Where the cable leaves the top of a pH electrode's handle, we need something to close the gap round it. It must keep out rain and rinse water, and keep the cable off the hole's hard edge as the electrode is moved about.

The cable is round, 3 mm across. It passes through the middle of a 5 mm hole in the handle's roof, which is 3 mm thick. The flat round the hole is 7.2 mm across. Right under the roof the cavity is 6.8 mm wide, and it widens further down. Epoxy fills the handle to about 7 mm below its top face and takes any pull on the cable.

The part is threaded on the cable before soldering and waits there until the epoxy is poured. It is then pushed home from above by hand, with no access from below, and must stay put. Expect 0 to 40 °C outdoors. Yearly need: 20,000.

Pushed in blind, gripping both cable and hole: that is a job for a rubber plug with a barb. I make it in silicone by compression moulding, soft enough for the barb to strip off the tool.

The bore is 2.7 mm on a 3 mm cable, and the neck is 5.4 mm in a 5 mm hole. Between them the neck's wall goes from 1.35 to 1 mm, a squeeze of 26%, which seals both surfaces at once.

The neck is 3 mm long, like the roof. Below it the barb spreads to 6.4 mm, so it catches 0.7 mm behind the hole's edge all round and still fits the 6.8 mm cavity. It tapers to 4.6 mm over 2 mm, which leads it into the hole. Its end lies 5 mm below the handle's top, clear of the epoxy.

A head 6.6 mm across and 4 mm high rests on the flat and stops the push. The cable bends against its soft bore instead of the roof's edge.

CAD program (build123d, mm):

```python
"""Cable collar."""

from build123d import *

HANDLE_HIGH = 177
HANDLE_ROOF = 174
COLLAR_D, COLLAR_H, COLLAR_NECK, CABLE_D = 6.6, 4, 5, 3


def turned(profile):
    """A half section (r, z) turned about z."""
    with BuildPart() as part:
        with BuildSketch(Plane.XZ):
            Polygon(*profile, align=None)
        revolve(axis=Axis.Z)
    return part.part


roof, bore = HANDLE_ROOF - HANDLE_HIGH, CABLE_D / 2 - 0.15
with BuildPart() as collar:
    add(turned([(bore, COLLAR_H), (COLLAR_D / 2, COLLAR_H), (COLLAR_D / 2, 0), (COLLAR_NECK / 2 + 0.2, 0), (COLLAR_NECK / 2 + 0.2, roof),
                (COLLAR_NECK / 2 + 0.7, roof), (COLLAR_NECK / 2 - 0.2, roof - 2), (bore, roof - 2)]))
    fillet(collar.edges().group_by(Axis.Z)[-1].sort_by(SortBy.LENGTH)[-1], 0.6)

result = collar.part
```
